On each side of a laser cutter's bed a plinth is bolted on to carry the bridge, and the bed's welded side wall is too uneven to seat it. Design the seat between them. With heights from the floor and lengths from the plinth's centreline, eight M20 bolts pass at ±170 and ±290 mm, 170 and 400 mm up. Two 16 mm dowels at ±230 mm, 285 mm up, must sit tight in the seat and place the plinth. Cables need a 50 mm way on the centreline, 400 mm up. The wall is flat from 125 to 511 mm up, and the plinth is 760 mm long. A 3.8 kN drive force acts crosswise 2.95 m above the dowels. The seat is finished on the welded bed by a grinder that removes 0.5 mm at most. Forty a year.

The seat is one S235 plate, 700 × 310 mm, laser-cut and welded to the wall. That leaves 40 mm from the bolt axes to the upper and lower edges and 60 mm at the ends.

It starts at 10 mm. Grinding takes 0.5 mm off its back before welding, so that it lies flat, and 0.5 mm off its face afterwards, together with the bed. 9 mm remains.

If one side took the whole drive force, the moment would be 3.8 × 2.95 = 11.2 kN·m. Over the 230 mm between bolt rows that is 49 kN, or 12 kN for each of four bolts, well below what an M20 clamps, so the pad stays pressed together. The bolts get 22 mm clearance holes. The laser cannot hold a press fit, so it cuts the dowel holes small, and they are reamed to 0.03 mm under the pins' size. The pins then stay in the pad when the plinth comes off.

The part in CadQuery (millimetres):

```python
"""Plinth pad."""

import cadquery as cq


def grid(*axes):
    """All points with one coordinate from each list; a number counts as a list of one."""
    points = [()]
    for axis in axes:
        points = [(*p, v) for p in points for v in (axis if isinstance(axis, (list, tuple)) else [axis])]
    return points


def both(size):
    return (-size, size)


CLEAR = {3: 3.4, 4: 4.5, 5: 5.5, 6: 6.6, 8: 9, 10: 11, 12: 13.5, 20: 22}  # ISO 273 medium
PRESS = 0.03  # interference at bushes, dowels and balls
PLINTH_PAD, PLINTH_DOWELS = (700, 310, 9), grid(both(230), 285)  # a ground pad on each girder and two dowels place the plinth
PLINTH_BOLTS = grid((-290, -170, 170, 290), (170, 400))  # along the bed, above the floor
CROSSING_Z = 400
CROSSING = 50
COLUMN_DOWEL = 16


def make_plinth_pad():
    length, height, thickness = PLINTH_PAD
    return (
        cq.Workplane("XZ")
        .center(0, PLINTH_DOWELS[0][1])
        .rect(length, height)
        .extrude(thickness / 2, both=True)
        .edges("|Y")
        .fillet(10)
        .copyWorkplane(cq.Workplane("XZ", origin=(0, -thickness / 2, 0)))
        .pushPoints(PLINTH_BOLTS)
        .hole(CLEAR[20])
        .pushPoints(PLINTH_DOWELS)
        .hole(COLUMN_DOWEL - PRESS)
        .pushPoints([(0, CROSSING_Z)])
        .hole(CROSSING)
    )


result = make_plinth_pad()
```
